Rear half of the body shell of a small dancing figure. Datum: middle of the hip line in the joint plane; y back, z up; mm.

- Front half: meets at y = 0, half width 18.6 at z = -5 and 15.9 at z = 20.6. Its two hip posts, at x = ±8, z = 0, end at y = 11.5, 4.05 across, piloted for 2 x 8 screws.
- Legs: 9.8 wide, to y = 10.4, pass the floor and swing outward 31°. Their ears end at y = 10.6.
- Arms: 4 mm pegs in the joint plane at z = 12.5, square to the sides. A 1.5 mm O-ring needs 1.2 of room before a flange 3.4 inside the outer face.
- Gear case: 3 mm bosses at (x, z) = (-5.2, 10.0) and (0.6, 12.7), from y = 8.35 to 9.9; bearing at x = 0, z = 5.5, its end at y = 15.8; foot 4 wide, down to z = -2.9, its back at y = 1.2.
- Motor housing: through the top at x = 7, radius 7.1, to y = 6.1.
- Head: one 2 x 6 screw at x = 2.1, z = 24.8, through a 1.5 mm wall against a face at y = 10.9, in a pocket 4.7 wide with its roof at z = 27.3; 26 N upward.
- 100,000 a year, indoors.

The two halves close along y, so I mould this one in ABS with everything drawn that way: bosses, sockets, screw recesses and the half-round notches for the pegs.

The wall is 1.5 mm. Round the pegs it grows to 2.2, because 3.4 less the ring's 1.2 leaves exactly that. In front of the head's tab the top falls toward the joint for draft, and thins to 1.05 mm there.

Two 6.4 mm bosses come in to y = 10.75, which leaves the legs' ears 0.15. Their 4.25 mm sockets take the post tips, so the posts are held at both ends. The screw heads sit at y = 13.2 in 4.1 mm recesses, and each 8 mm screw then bites 6.3 mm into its post.

Two 3.15 mm sockets locate the gear case, and a rib on the floor backs it up.

The head's tab is 4.4 wide and 4.5 thick, so that the screw has 4.5 mm of thread. Beside the 1.6 mm pilot hole it carries 26/(2.8 x 4.5) = 2.1 MPa of plain tension. The head pulls at the tab's rear face, 2.25 mm off its middle, so bending adds 26 x 2.25/(2.8 x 4.5²/6) = 6.2 MPa. The sum, 8.3 MPa, is about a fifth of the 40 MPa or so at which ABS yields. The 1.5 mm top under the tab is worse off: it meets the rear wall 4 mm behind the tab. If the pull spreads at 45° to 4.4 + 2 x 4 = 12.4 mm there, bending makes about 26 x 4/(12.4 x 1.5²/6) = 22 MPa, a little over half of yield. That holds, but the top is the weak spot, not the tab.

The model, in CadQuery:

```python
"""Torso rear."""

import math
import cadquery as cq


def tan(angle):
    return math.tan(math.radians(angle))


def polar(radius, angle):
    return radius * math.cos(math.radians(angle)), radius * math.sin(math.radians(angle))


BOSS_DRAFT = 0.6
LEAD_IN = 0.3
INSIDE_R = 0.5  # in the corners of moulded rooms
END_PLAY = 0.1  # along y, between the gear case and what backs it
TORSO_SCREW = (2, 8, 3.8, 1.66, 1.6, 2.3)
NECK_SCREW = (2, 6, 3.8, 1.66, 1.6, 2.3)
HIP_X = 8  # the legs swing on the posts of the two torso screws
TORSO_LOW, TORSO_HIGH = -5, 20.6
TORSO_HALF_W, TORSO_LEAN, TORSO_DRAFT = 18.6, 6, 1.2
BELLY, BELLY_Z, BELLY_R = 17.8, 2.5, 100
TORSO_CORNER, TORSO_LOW_EDGE, TORSO_TOP_EDGE = 7.2, 1.5, 0.8
TORSO_WALL = 1.5
CROTCH, OPENING_HALF_L, OPENING_R, OPENING_EDGE = 3.5, 12.3, 2.5, 0.5
HIP_ROOM = 10.75  # from the middle to the faces that hold a leg's ears
POST_END_Y = 11.5
POST_DRAFT = 0.55
POST_SOCKET_D = 4.25
RIB = 1.0
SCREW_BOSS_D, SCREW_SEAT_Y = 6.4, 13.2
RECESS_D = 4.1
KEEL_TOP = -1.7  # ribs on the floor that hold the gear case
NECK_W, NECK_TOP = 16, 27.3  # the front half's tab for the head; this half's is as high
NECK_SCREW_Z = 24.8
REAR_TAB_X, REAR_TAB_W, REAR_TAB_Y = 2.1, 4.4, (6.4, 10.9)  # behind the motor: it bears the back of the head and takes its rear screw
SHOULDER_Z = 12.5
SHOULDER_X = TORSO_HALF_W - (SHOULDER_Z - TORSO_LOW) * tan(TORSO_LEAN)
PEG_BORE = 4.2
SHOULDER_WALL, SHOULDER_PAD_Z, SHOULDER_PAD_X = 2.2, (7.4, 16.8), 12  # the torso's wall is thicker round the peg
CRANK_Z = 5.5
WORM_FORM, SPUR_FORM = (0.4, 20), (0.5, 25)  # module and pressure angle
PINION_TEETH, OUTPUT_TEETH, IDLER_TEETH, WHEEL_TEETH = 8, 20, 18, 20
WORM_MODULE = WORM_FORM[0]
WORM_PITCH_D = 4.8
CLOSE_UP = 0.1  # half the play of two bearings, by which the tooth forces part the gears
OUTPUT_CENTRES, IDLER_CENTRES = (SPUR_FORM[0] * (PINION_TEETH + count) / 2 - CLOSE_UP for count in (OUTPUT_TEETH, IDLER_TEETH))
WHEEL_REACH, WHEEL_ANGLE = 7.2, 85  # from the crank: the boss of the wheel's pin clears the output gear's teeth by 0.4
IDLER_ANGLE = WHEEL_ANGLE + math.degrees(math.acos((OUTPUT_CENTRES**2 + WHEEL_REACH**2 - IDLER_CENTRES**2) / (2 * OUTPUT_CENTRES * WHEEL_REACH)))
IDLER_AT, WHEEL_AT = polar(OUTPUT_CENTRES, IDLER_ANGLE), polar(WHEEL_REACH, WHEEL_ANGLE)
WORM_X = WHEEL_AT[0] + (WORM_MODULE * WHEEL_TEETH + WORM_PITCH_D) / 2
OUTPUT_Y = (3.35, 6.6)
CLUTCH_TRAVEL = 0.75
CASE_WALL = 1.0
CASE_REAR_Y = OUTPUT_Y[1] + CLUTCH_TRAVEL
PIN_BOSS_D = 3
CASE_FOOT_T = 1.2
SEAT = 0.15  # round what is only located
MOTOR_D = 12
MOTOR_FLATS = 10
MOTOR_PLAY = 0.08
HEAD_W = 50


def turned(outline, place):
    """A solid of revolution about the line along y through place (x, z)."""
    x, z = place
    return cq.Workplane("XY", origin=(x, 0, z)).polyline(outline).close().revolve(360, (0, 0, 0), (0, 1, 0))


def round_along_y(place, d, y0, y1, draft=0.0):
    """A boss, pin or hole along y: d across at y0, and narrower by its draft at y1."""
    return turned([(0, y0), (d / 2, y0), (d / 2 - abs(y1 - y0) * tan(draft), y1), (0, y1)], place)


def bore(place, d, y0, y1, draft=0.0, lead=LEAD_IN):
    """A hole along y with a lead-in at its mouth y0."""
    way, r = math.copysign(1, y1 - y0), d / 2
    outline = [(0, y0), (r + lead, y0), (r, y0 + way * lead), (r - abs(y1 - y0) * tan(draft), y1), (0, y1)]
    return turned(outline, place)


def across(y, x=0, z=0):
    """The workplane for a sketch in (x, z); a positive extrusion runs forward, toward -y."""
    return cq.Workplane("XZ", origin=(x, y, z))


TOWER_R, TOWER_HALF = MOTOR_D / 2 + MOTOR_PLAY + CASE_WALL, MOTOR_FLATS / 2 + MOTOR_PLAY + CASE_WALL


def side_x(z, inset=0.0):
    """Half the torso's width at height z, at the seam."""
    return TORSO_HALF_W - (z - TORSO_LOW) * tan(TORSO_LEAN) - inset * math.hypot(1, tan(TORSO_LEAN))


def torso_body(inset=0.0):
    """The solid half behind the seam; with an inset, its room. It is drawn in front and mirrored."""
    low, high = TORSO_LOW + inset, TORSO_HIGH - inset
    belly = (
        cq.Workplane("YZ")
        .center(BELLY_R - BELLY, BELLY_Z)
        .circle(BELLY_R - inset)
        .extrude(HEAD_W, both=True)
    )
    body = (
        across(0)
        .polyline([(-side_x(low, inset), low), (side_x(low, inset), low), (side_x(high, inset), high), (-side_x(high, inset), high)])
        .close()
        .extrude(BELLY + 1, taper=TORSO_DRAFT)
        .intersect(belly)
    )
    body = (
        body.edges()
        .filter(lambda e: e.Center().y < -BELLY * 0.7 and abs(e.Center().x) > HIP_X)
        .fillet(TORSO_CORNER - inset)
    )
    for end, radius in (("<Z", TORSO_LOW_EDGE), (">Z", TORSO_TOP_EDGE)):
        body = body.faces(end).edges().filter(lambda e: e.Center().y < -1).fillet(max(radius - inset, INSIDE_R))
    return body.mirror("XZ")


SHOULDER = cq.Plane(origin=(SHOULDER_X, 0, SHOULDER_Z), xDir=(0, 1, 0), normal=(1, 0, tan(TORSO_LEAN)))


def leg_opening():
    """The left leg's notch in the front half's floor."""
    low, high, inner = TORSO_LOW - 1, TORSO_LOW + TORSO_WALL + 1, CROTCH / 2
    return (
        across(0)
        .polyline([(inner, low), (side_x(low, TORSO_WALL), low), (side_x(high, TORSO_WALL), high), (inner, high)])
        .close()
        .extrude(OPENING_HALF_L, taper=TORSO_DRAFT)
        .faces("<Y")
        .edges()
        .filter(lambda e: e.Length() < HIP_X)
        .fillet(OPENING_R)
    )


def torso_openings():
    """The notches of the half for legs, shoulder pegs and motor."""
    peg = cq.Workplane(SHOULDER).workplane(offset=-TORSO_WALL / 2).cylinder(TORSO_WALL + 2, PEG_BORE / 2)
    deck = (WORM_X, 0, TORSO_HIGH - TORSO_WALL - 0.5)
    flats = cq.Workplane("XY", origin=deck).rect(2 * MOTOR_D, 2 * (TOWER_HALF + SEAT)).extrude(TORSO_WALL + 1)
    motor = cq.Workplane("XY", origin=deck).circle(TOWER_R + SEAT).extrude(TORSO_WALL + 1).intersect(flats)
    return leg_opening().union(peg).mirror("YZ", union=True).union(motor).mirror("XZ")


def neck_relief(high=TORSO_HIGH + 1):
    """The deck falls from the rear tab toward the seam, for draft"""
    y = REAR_TAB_Y[0]
    return (
        cq.Workplane("YZ")
        .polyline([(y, TORSO_HIGH - 0.3), (0, TORSO_HIGH - 0.45), (0, high), (y, high)])
        .close()
        .extrude(NECK_W / 2, both=True)
    )


def in_torso(place):
    """A place of the gearbox, in the torso's coordinates."""
    return place[0], place[1] + CRANK_Z


HIPS = [(HIP_X, 0), (-HIP_X, 0)]


def keel():
    height = KEEL_TOP - TORSO_LOW
    return (
        across(BELLY, z=KEEL_TOP + 0.2 - height / 2)
        .rect(RIB + 0.3, height)
        .extrude(BELLY - CASE_FOOT_T - END_PLAY, taper=POST_DRAFT)
    )


def shoulder_pads():
    low, high = SHOULDER_PAD_Z
    return (
        across(BELLY, SHOULDER_PAD_X, low)
        .rect(TORSO_HALF_W - SHOULDER_PAD_X, high - low, centered=False)
        .extrude(BELLY, taper=POST_DRAFT)
        .mirror("YZ", union=True)
        .cut(torso_body(SHOULDER_WALL))
        .intersect(torso_body(TORSO_WALL / 2))
    )


def torso_shell():
    """What both halves share."""
    shell = torso_body().cut(torso_body(TORSO_WALL)).union(shoulder_pads()).cut(torso_openings())
    # the outer edges of the leg openings, without those at the seam
    half_w = TORSO_HALF_W - TORSO_WALL
    opening_edges = cq.selectors.BoxSelector(
        (-half_w, 0.1, TORSO_LOW - 1), (half_w, OPENING_HALF_L + 0.1, TORSO_LOW + TORSO_WALL / 3)
    )
    return shell.edges(opening_edges).fillet(OPENING_EDGE).cut(neck_relief())


sockets, socket_y = [in_torso(IDLER_AT), in_torso(WHEEL_AT)], CASE_REAR_Y + CASE_WALL + END_PLAY

# screw bosses, rib and the gearbox's sockets
inside = keel()
boss_r = SCREW_BOSS_D / 2 + 0.1
for x, z in HIPS:
    inside = inside.union(
        across(BELLY, x, z)
        .moveTo(-boss_r, TORSO_LOW + 1)
        .lineTo(boss_r, TORSO_LOW + 1)
        .lineTo(boss_r, 0)
        .threePointArc((0, boss_r), (-boss_r, 0))
        .close()
        .extrude(BELLY - HIP_ROOM, taper=BOSS_DRAFT)
    )
for place in sockets:
    inside = inside.union(round_along_y(place, PIN_BOSS_D + SEAT + 2 * RIB + 0.1, BELLY, socket_y, POST_DRAFT))
inside = inside.intersect(torso_body(TORSO_WALL / 2))

rear = torso_shell().union(inside)
for place in sockets:
    rear = rear.cut(bore(place, PIN_BOSS_D + SEAT, socket_y, BELLY - TORSO_WALL - 0.5, POST_DRAFT))
for place in HIPS:
    rear = (
        rear.cut(bore(place, POST_SOCKET_D, HIP_ROOM, POST_END_Y))
        .cut(round_along_y(place, TORSO_SCREW[5], POST_END_Y, SCREW_SEAT_Y))
        .cut(bore(place, RECESS_D, BELLY, SCREW_SEAT_Y, BOSS_DRAFT, lead=0.1))
    )
tab = (
    across(REAR_TAB_Y[1], REAR_TAB_X, TORSO_HIGH - 1)
    .box(REAR_TAB_W, NECK_TOP - TORSO_HIGH + 1, REAR_TAB_Y[1] - REAR_TAB_Y[0], centered=(True, False, False))
    .edges("|Y and >Z")
    .fillet(1.5)
)
rear = rear.union(tab).cut(
    bore((REAR_TAB_X, NECK_SCREW_Z), NECK_SCREW[4], REAR_TAB_Y[1], REAR_TAB_Y[0], BOSS_DRAFT, lead=0.2)
)

result = rear
```
